On the head of a glass lifter, a carriage with a 600 kg pane slides 50 mm each way along a steel rail, at 15 mm/s. The rail is 300 mm long. Along both edges it has a milled tongue, 12 mm thick, that stands out from 54 to 73 mm from the rail's middle line. The carriage is a 15 mm steel plate, its underside 13.5 mm above the middle of the tongues, and reaches 98 mm from the middle line. Two guides, one per edge, must hang the carriage on the tongues. With the pane upright, one guide is pulled off its tongue with about 9.5 kN, and the pane's 5.9 kN also presses one tongue edgewise. Dust and rain get in. That makes 300 guides a year.

One bronze block with a groove round the tongue takes all three directions, so no separate strips have to be set. I mill it from drawn phosphor bronze bar, which runs well on steel with grease.

The block is 160 mm long, so it stays on the 300 mm rail at both ends of the travel. The groove is 12.3 mm high and leaves 0.15 mm on every side of the tongue. The pull then spreads over 18 × 160 mm, about 3 MPa.

The lip under the tongue carries that pull alone and is 15.3 mm thick, which keeps its bending near 14 MPa. The upper lip lies against the carriage and needs only 7.3 mm.

Four M10 screws go up through the block into the carriage, behind the groove. Between each pair of them a grease way runs from the outer face to the bottom of the groove, so fresh grease pushes the dirt out.

The part in FreeCAD (millimetres):

```python
"""Gib. x runs out from the rail's middle line, y along the rail from the block's middle.
z = 0 is the pin that the head tilts on, 249.5 below the middle of the tongues."""

import FreeCAD as App
import Part
from FreeCAD import Vector

SIDES = (-1, 1)
SLAB = 15
CLEAR = {4: 4.5, 5: 5.5, 6: 6.6, 8: 9, 10: 11, 12: 13.5}  # clearance holes
RAIL_Z = 242
TONGUE_X, TONGUE_T = (54, 73), 12  # the rail's two edges are milled to this after welding
GIB_X, GIB_Z, GIB_L, GIB_PLAY = (55, 95), 228, 160, 0.15
GIB_SCREW_X, GIB_SCREW_Y = 84, (-64, -38, 38, 64)
GIB_NIPPLE_Y, NIPPLE_THREAD = 51, 8
CARRIAGE_Z = 263


def block(x0, x1, y0, y1, z0, z1):
    return Part.makeBox(x1 - x0, y1 - y0, z1 - z0, Vector(x0, y0, z0))


def bar(d, p, q):
    way = Vector(*q) - Vector(*p)
    return Part.makeCylinder(d / 2, way.Length, Vector(*p), way)


GROOVE_X, GROOVE_Z, GROOVE_HALF = TONGUE_X[1] + GIB_PLAY, RAIL_Z + SLAB / 2, TONGUE_T / 2 + GIB_PLAY

gib = block(*GIB_X, -GIB_L / 2, GIB_L / 2, GIB_Z, CARRIAGE_Z)
gib = gib.cut(block(0, GROOVE_X, -GIB_L, GIB_L, GROOVE_Z - GROOVE_HALF, GROOVE_Z + GROOVE_HALF))
for y in GIB_SCREW_Y:
    gib = gib.cut(bar(CLEAR[10], (GIB_SCREW_X, y, GIB_Z), (GIB_SCREW_X, y, CARRIAGE_Z)))
for s in SIDES:  # grease ways, tapped for their nipples
    for d, x in ((5, GROOVE_X), (6, GIB_X[1] - NIPPLE_THREAD)):
        gib = gib.cut(bar(d, (x, s * GIB_NIPPLE_Y, GROOVE_Z), (GIB_X[1], s * GIB_NIPPLE_Y, GROOVE_Z)))

result = gib.removeSplitter()
Part.show(result)
```
